An underwater vehicle keeps its electronics in long tubes of 168.3 mm PVC pipe. We need the piece that extends each tube's end and receives its removable sealed cap. Four a year.

- The tube ends in a socket, 161.2 mm bore and 25 mm deep. The joint is permanent and watertight.
- The open mouth, our datum, lies 112 mm beyond the tube's end face.
- The cap's plug is 154.6 mm across and enters 32 mm. Its two O-rings (148.8 x 3.53) sit 9 and 17 mm inside the mouth, in grooves 149.2 mm across at the root, and want about 18 per cent squeeze.
- Bands and a cradle bear on the outside, which must stay at 168.3 mm.
- The tube's stock has a bore of anywhere from 152.1 to 154.3 mm. Trays on 151.4 mm guides slide through.
- Fresh and sea water, 0.147 MPa outside at proof.

The same PVC pipe as the tube gives the right outside diameter untouched and cements well, so the work is turning and boring only.

The groove root plus two 2.9 mm glands sets the seal bore: 149.2 + 5.8 = 155 mm. That is larger than the widest pipe bore, so the cut always cleans up to a round, smooth land. It runs 34 mm deep, just past the 32 mm plug. A 15 degree cone, 4.5 mm long, opens the mouth to 157.4 mm so that the O-rings ride in without being cut. A second 15 degree ramp leads from the pipe's own bore up to the land, so nothing catches there.

The spigot is 161.1 mm across and 25 mm long, with 0.05 mm a side for cement. With the lap and the 112 mm reach the piece is 137 mm long. The wall at the seal is still 6.65 mm, so a long tube of it would buckle only at about 0.46 MPa, three times the proof.

CAD program (FreeCAD, mm):

```python
"""Hull end. A length of the same pipe, bored round and smooth for the cap's O-rings.

It stands on its spigot's end at z = 0; the open mouth, the datum, is at z = 137.
"""

import math
import FreeCAD as App
import Part
from FreeCAD import Vector

PIPE_D, PIPE_WALL, PIPE_L = 168.3, 7.1, 720  # 6-inch schedule 40
PIPE_R, PIPE_BORE_R = PIPE_D / 2, PIPE_D / 2 - PIPE_WALL
HULL_SEAM_Y, LAP_L, LAP_R, LAP_PLAY = 248, 25, 80.6, 0.05  # the lathe takes 500, so the pipe's ends are bored apart and cemented on
SEAL_BORE, SEAL_LAND, SEAL_MOUTH = 155, 34, 4.5  # cleans up any pipe
RAMP_ANGLE = 15  # of the lead-ins that O-rings ride over


def turn(outside, inside):
    """Revolves a turned shape, its outside and inside as (radius, z) with z rising."""
    points = [Vector(r, 0, z) for r, z in outside + inside[::-1]]
    profile = Part.Face(Part.makePolygon(points + points[:1]))
    return profile.revolve(Vector(0, 0, 0), Vector(0, 0, 1), 360)


SEAL_R, HULL_END_L = SEAL_BORE / 2, PIPE_L / 2 - HULL_SEAM_Y + LAP_L


def ramp(rise):
    """The length of a lead-in that rises so much."""
    return rise / math.tan(math.radians(RAMP_ANGLE))


spigot_r, land = LAP_R - LAP_PLAY, HULL_END_L - SEAL_LAND
end = turn(
    [(spigot_r - 0.5, 0), (spigot_r, 0.5), (spigot_r, LAP_L), (PIPE_R, LAP_L), (PIPE_R, HULL_END_L)],
    [(PIPE_BORE_R, 0), (PIPE_BORE_R, land - ramp(SEAL_R - PIPE_BORE_R)), (SEAL_R, land), (SEAL_R, HULL_END_L - SEAL_MOUTH), (SEAL_R + SEAL_MOUTH / ramp(1), HULL_END_L)],
)

result = end
Part.show(result)
```
